- Joins a robot's base shaft to the two shoulder gearboxes above it, and turns with them.
- Datum: the shaft's upper end face, on the turning axis. The shaft is 100 mm across with a 54 mm cable bore. Ten M10 screws come up through it on a 78 mm circle and stand 16 mm out; a pin hole lies on the same circle.
- Gearboxes: flat tabs 300 mm wide, 30 to 91 mm above the datum, on planes 135 mm each side of the axis.
- Cables rise from the shaft between the gearboxes, through a 4 mm plate whose underside lies 70 mm above the datum. Two M6 screws hold it at opposite corners, 142 mm from the axis along the tabs and 60 mm across.
- Stop: a 20 mm square pin at radius 227, its tip 22 mm above the datum, must be struck at both ends of a full turn, with up to 3.5 kN from the drive. It tilts 13° to either side about a pivot 103 mm below the datum. In a crash it bends, at about 9 kN.
- A fixed pointer ends 14 mm below the datum at radius 178.
- A fixed motor stands beside the plinth, from radius 234 outward and up to 66 mm above the datum.
- Moment: 2,300 N m tilting, 800 N m turning.
- Shop dust and oil mist; 1,000 a year.

The tilting moment enters through two upright faces and leaves through a 100 mm shaft, so the floor between them does the work. It is 22 mm thick and runs into the hub with a radius of 8. The shape is an open box with a heavy floor, which suits cast iron poured in sand, with the joints milled.

A recess 9 mm deep centres the shaft, and one pin sets the turn. The worst M10 takes about 2,300,000 × 33.8 / (4 × 39²) = 12.8 kN, or 220 MPa. It grips 16 mm of thread in the hub.

The side walls are about 25 mm thick at the tabs, enough for six M12 and two pin holes each. The end walls are lower and carry the cable plate, and the middle stays open for the cables.

A cast lug, 24 mm wide and reaching to radius 228, strikes the stop. It tilts the pin aside, without which the turn would end about 11° short, and passes the motor with 6 mm to spare. In a crash its root has about 9,000 × 45 / (32 × 24² / 6) = 132 MPa, which a grey iron of 250 MPa bears. Four 8 mm holes drain the floor. The rim ends 5 mm above the pointer and carries a zero dot.

The model, in CadQuery:

```python
"""Plinth. Heights count from the floor under the robot: the datum, the shaft's upper end face, is at 290.
The lug points to +x; at mid-turn the stop is at -x and the pointer at -y."""

import math
import cadquery as cq

DRAFT = 1.5
LEAD_IN = 0.5
PITCH = {3: 0.5, 4: 0.7, 5: 0.8, 6: 1, 8: 1.25, 10: 1.5, 12: 1.75}
FOOT_SPLIT = 62
SHAFT_D = 100
SHAFT_BORE = 54
SHAFT_IN = -38
SHAFT_SCREW_R = 39
DECK = 190
CASE_Y = 135
PLINTH_R, PLINTH_HALF, PLINTH_Z = 176, 150, (281, 316, 347, 405)
PLINTH_FLOOR, PLINTH_BLEND = 22, 8  # the floor takes the whole tilting moment to the hub
TAB_SCREWS = (-108, -62, -22, 22, 62, 108)
TAB_DOWELS = (-134, 134)
TAB_Z = 342
BRIDGE_Z = 360
DECK_SCREWS = [(-142, -60), (142, 60)]
TOP, SIDE, END = "XY", "XZ", "YZ"  # heights on SIDE run toward -y
CENTRE = [(0, 0)]


def polar(r, angle):
    return r * math.cos(math.radians(angle)), r * math.sin(math.radians(angle))


def ring(r, count, start=0):
    return [polar(r, start + 360 * k / count) for k in range(count)]


def taper(height, angle=DRAFT):
    return abs(height) * math.tan(math.radians(angle))


def panel(length, width, r, height, by=0):
    """A rounded rectangle at that height, grown all round."""
    return (
        cq.Sketch()
        .rect(length + 2 * by, width + 2 * by)
        .vertices()
        .fillet(r + by)
        .moved(cq.Location((0, 0, height)))
    )


def spun(points):
    """The profile (radius, height) revolved about the plane's normal."""
    return cq.Workplane("XZ").polyline(points).close().revolve(360, (0, 0, 0), (0, 1, 0))


def sink(plane, points, start, end, profile):
    way = math.copysign(1, end - start)
    cutter = spun([(r, start + way * depth) for r, depth in profile]).val()
    return cq.Workplane(plane).pushPoints(points).eachpoint(lambda loc: cutter.moved(loc), True)


def drill(plane, points, d, start, end):
    depth = abs(end - start)
    return sink(plane, points, start, end, [(0, 0), (d / 2, 0), (d / 2, depth), (0, depth + taper(d / 2, 20))])


def stepped_hole(plane, points, d, start, end, core, beyond):
    depth = abs(end - start)
    return sink(plane, points, start, end, [
        (0, 0), (d / 2, 0), (d / 2, depth), (core / 2, depth),
        (core / 2, depth + beyond), (0, depth + beyond + taper(core / 2, 20)),
    ])


def tap(plane, points, d, start, end):
    pitch = PITCH[d]
    return stepped_hole(plane, points, d, start, end, round(d - pitch, 1), 2 * pitch)


def ream(plane, points, d, start, end, beyond=1):
    return stepped_hole(plane, points, d, start, end, round(d - 0.2, 1), beyond)


def seat(plane, points, d, start, end):
    """A fine bore with a lead-in. The one for the shaft is 0.05 over 100, so that the shaft slips in."""
    depth = abs(end - start)
    return sink(plane, points, start, end, [(0, 0), (d / 2 + LEAD_IN, 0), (d / 2, LEAD_IN), (d / 2, depth), (0, depth)])


def zero_mark(plane, points, start, end, d=3):
    """A drilled dot. The two across a joint face each other at its zero, where the turn count is set."""
    return drill(plane, points, d, start, end)


SHAFT_DOWELS = ring(SHAFT_SCREW_R, 2)
SHAFT_SCREWS = [p for k, p in enumerate(ring(SHAFT_SCREW_R, 12)) if k % 6]
PLINTH_DRAINS = ring(90, 4, 45)


def plinth_casting():
    bottom, parting, step, top = PLINTH_Z
    floor = bottom + PLINTH_FLOOR

    base = spun([
        (0, bottom),
        (PLINTH_R - taper(parting - bottom), bottom),
        (PLINTH_R, parting),
        (PLINTH_R - taper(step - parting), step),
        (0, step),
    ])
    length, width = 2 * PLINTH_HALF, 2 * CASE_Y + 5
    block = (
        cq.Workplane(TOP)
        .placeSketch(panel(length, width, 6, parting, taper(top - parting)), panel(length, width, 6, top))
        .loft(ruled=True)
    )
    channel = (
        cq.Workplane(END)
        .workplane(offset=-160)
        .polyline([(-112, top + 20), (-100, BRIDGE_Z + 2), (100, BRIDGE_Z + 2), (112, top + 20)])
        .close()
        .extrude(320)
        .edges("|X and <Z")
        .fillet(14)
    )
    lug = (
        cq.Workplane(TOP)
        .placeSketch(
            panel(68, 24, 4, parting - 20, -taper(20)),
            panel(68, 24, 4, parting),
            panel(68, 24, 4, parting + 12, -taper(12)),
        )
        .loft(ruled=True)
        .translate((194, 0, 0))
    )
    length, width = 2 * PLINTH_HALF - 36, 2 * CASE_Y - 52
    cavity = (
        cq.Workplane(TOP)
        .placeSketch(panel(length, width, 50, floor), panel(length, width, 50, top, taper(top - floor)))
        .loft(ruled=True)
        .faces("<Z")
        .edges()
        .fillet(PLINTH_BLEND)
    )
    low, high = bottom + 5, parting - 2
    hub = (
        spun([(0, low), (58 + taper(high - low, 15), low), (58, high), (0, high)])
        .faces(">Z")
        .edges()
        .fillet(3)
    )
    bore = spun([
        (0, bottom),
        (SHAFT_BORE / 2, bottom),
        (SHAFT_BORE / 2 + taper(parting - bottom), parting),
        (0, parting),
    ])

    # the blend runs round the foot of the hub, on the floor
    return (
        base.union(block)
        .cut(channel)
        .union(lug)
        .cut(cavity)
        .union(hub)
        .edges(cq.selectors.BoxSelector((-63, -63, floor - 1), (63, 63, floor + 1), boundingbox=True))
        .fillet(PLINTH_BLEND)
        .cut(bore)
    )


bottom, parting, _, top = PLINTH_Z
joint = DECK + FOOT_SPLIT - SHAFT_IN

piece = (
    plinth_casting()
    .cut(drill(TOP, PLINTH_DRAINS, 8, bottom, bottom + PLINTH_FLOOR + 2))
    .cut(zero_mark(SIDE, [(0, bottom + 7)], PLINTH_R, PLINTH_R - 3))
    .cut(seat(TOP, CENTRE, SHAFT_D + 0.05, bottom, joint))
    .cut(tap(TOP, SHAFT_SCREWS, 10, joint, parting + 2))
    .cut(ream(TOP, SHAFT_DOWELS[1:], 8, joint, joint + 13))
    .cut(cq.Workplane(TOP, origin=(0, 0, BRIDGE_Z)).rect(2 * 166, 2 * 92).extrude(4))
    .cut(tap(TOP, DECK_SCREWS, 6, BRIDGE_Z, BRIDGE_Z - 12))
)

# the faces for the tabs, milled clear out past the rim
depth = PLINTH_R + 1 - CASE_Y
for s in (1, -1):
    piece = (
        piece.cut(
            cq.Workplane(TOP, origin=(0, -s * (CASE_Y + depth / 2), parting + 1))
            .rect(2 * 170, depth)
            .extrude(top + 14 - (parting + 1))
        )
        .cut(tap(SIDE, [(x, TAB_Z) for x in TAB_SCREWS], 12, s * CASE_Y, s * (CASE_Y - 29)))
        .cut(ream(SIDE, [(x, TAB_Z) for x in TAB_DOWELS], 8, s * CASE_Y, s * (CASE_Y - 12)))
    )

result = piece
```
